This is the core of a union that carries acids and ultrapure water through a wall, at 15.5 bar at 24 °C and 5.2 bar at 150 °C. Only this part and the tubes get wet. We need 20,000 a year.

Datum: the wall face it clamps against, plus toward the end that goes through. The wall is 1 to 12.7 mm thick, with a 20.64 mm hole. A 7 mm thick panel nut, threaded 13/16-20, pulls up with 1.5 N m while a spanner holds this part.

A 1/2-20 nut at each end squeezes a hot-flared PFA tube (bore 3.97, wall 1.19 mm) with 0.57 N m. Run home empty, the nuts' mouths must stop at −5.1 and +18.3 mm. On the thickest wall the panel nut reaches +19.7 mm; its plain mouth, 1.4 mm deep and at least 20.6 mm across, lets in the 19.6 mm mouth of the end nut. Inside each, a 45° land narrows from 7.9 mm across at 17.1 mm depth to 6.7 mm at 17.7. The flare is about 0.9 mm thick there, and it must stop the nut first.

The liquids and the heat call for PFA. The 20.64 mm hole and a 3.8 mm bore leave 8.4 mm of solid wall, which is likely to mould with voids, so the part is turned from 25 mm rod and its flats are milled.

Each nose is 7 mm across, and its tip stands 18.5 mm beyond the nut's stop. That puts its 45° cone 0.1 mm from the land of an empty nut, so a 0.9 mm flare is squeezed well before the nut reaches the shoulder. The bore nearly matches the tube's.

The flange is 20.9 mm across flats, for a 21 mm spanner. Its 24.1 mm corners just come out of the rod. It bears on only 44 mm² round the hole, so the corners may creep when hot.

A 20.4 mm pad centres the part in the hole, and a cone behind it lifts thin sheet onto the pad. The panel thread's relief is 1 mm wide, no wider than the thinnest panel, to keep the panel from dropping in. The flare threads have 11 mm reliefs, just under their roots, where the tool runs out.

The part in build123d (millimetres):

```python
"""Body: axis z, origin midway between the nuts' stops; the wall face it clamps against is at z = -6.6, and +z goes through the wall."""

from build123d import *

FLARE_THREAD = 12.7         # 1/2-20 UNF
PANEL_THREAD = 20.64        # 13/16-20 UNEF, for a drilled 13/16 in hole
ROOT_R = 0.5                # at the noses' roots and in the threads' reliefs
SHOULDER = 11.7
FLANGE_AF, FLANGE_T = 20.9, 4.8
PAD_D, PAD_T = 20.4, 0.3    # on both faces of the flange
SPIGOT_D, SPIGOT_L = 19.2, 1   # the inner pad runs on as a cone, which centres thin sheet as the nut is tightened
NECK_D, NECK_L = 17, 1      # relief of the panel thread, too narrow for a panel to drop in
LEAD_IN = 0.8               # chamfer that starts each male thread
PANEL_LEAD_L = 0.4          # its length on the panel thread
STUB_L = 10.5               # length of the flare thread with its relief
RELIEF_D, RELIEF_L = 11, 2.6
NOSE_D, NOSE_L = 7, 8       # takes hot-flared 1/4 x 0.047 in PFA tube
NOSE_CONE, NOSE_R = 1.1, 1  # 45 degree sealing cone and its blend
BORE = 3.8                  # 0.15 in, reamed from tip to tip
FLANGE_Z = -SHOULDER + PAD_T
PANEL_Z = FLANGE_Z + FLANGE_T
NECK_Z = PANEL_Z + SPIGOT_L
SHANK_Z = NECK_Z + NECK_L
NOSE_Z = SHOULDER + STUB_L
TIP_Z = NOSE_Z + NOSE_L
TIP_D = NOSE_D - 2 * NOSE_CONE


def corners(sketch, *points):
    """The corners of a half section at these (radius, z)."""
    return [sketch.vertices().sort_by_distance(point)[0] for point in points]


with BuildPart() as body:
    # Bore, nose and flare thread, the same at both ends
    with BuildSketch(Plane.XZ) as tube:
        blend = (NOSE_D / 2, TIP_Z - NOSE_CONE)
        crest = (FLARE_THREAD / 2, NOSE_Z)
        root = (NOSE_D / 2, NOSE_Z)
        Polygon((BORE / 2, 0), (FLARE_THREAD / 2, 0), crest, root, blend, (TIP_D / 2, TIP_Z), (BORE / 2, TIP_Z), align=None)
        chamfer(corners(tube, crest), LEAD_IN)
        fillet(corners(tube, blend), NOSE_R)
        fillet(corners(tube, root), ROOT_R)
        mirror(about=Plane.XZ)
    revolve(axis=Axis.Z)
    # Pads, spigot and panel thread
    with BuildSketch(Plane.XZ) as shank:
        lead_in = (PANEL_THREAD / 2, SHOULDER - PANEL_LEAD_L), (PANEL_THREAD / 2 - LEAD_IN, SHOULDER)
        Polygon((FLARE_THREAD / 2, -SHOULDER), (PAD_D / 2, -SHOULDER), (PAD_D / 2, PANEL_Z + PAD_T), (SPIGOT_D / 2, NECK_Z),
                (PANEL_THREAD / 2, SHANK_Z), *lead_in, (FLARE_THREAD / 2, SHOULDER), align=None)
    revolve(axis=Axis.Z)
    # Neck, round at its floor, and the reliefs of the flare threads
    with BuildSketch(Plane.XZ):
        with Locations((PANEL_THREAD / 2, NECK_Z + NECK_L / 2)):
            SlotOverall(PANEL_THREAD - NECK_D, NECK_L)
        with Locations(*[(FLARE_THREAD / 2, end * (SHOULDER + RELIEF_L / 2)) for end in (1, -1)]):
            RectangleRounded(FLARE_THREAD - RELIEF_D, RELIEF_L, ROOT_R)
    revolve(axis=Axis.Z, mode=Mode.SUBTRACT)
    # Flange
    with BuildSketch(Plane.XY.offset(FLANGE_Z)):
        RegularPolygon(FLANGE_AF / 2, 6, major_radius=False)
        Circle(FLARE_THREAD / 2, mode=Mode.SUBTRACT)
    extrude(amount=FLANGE_T)

result = body.part
```
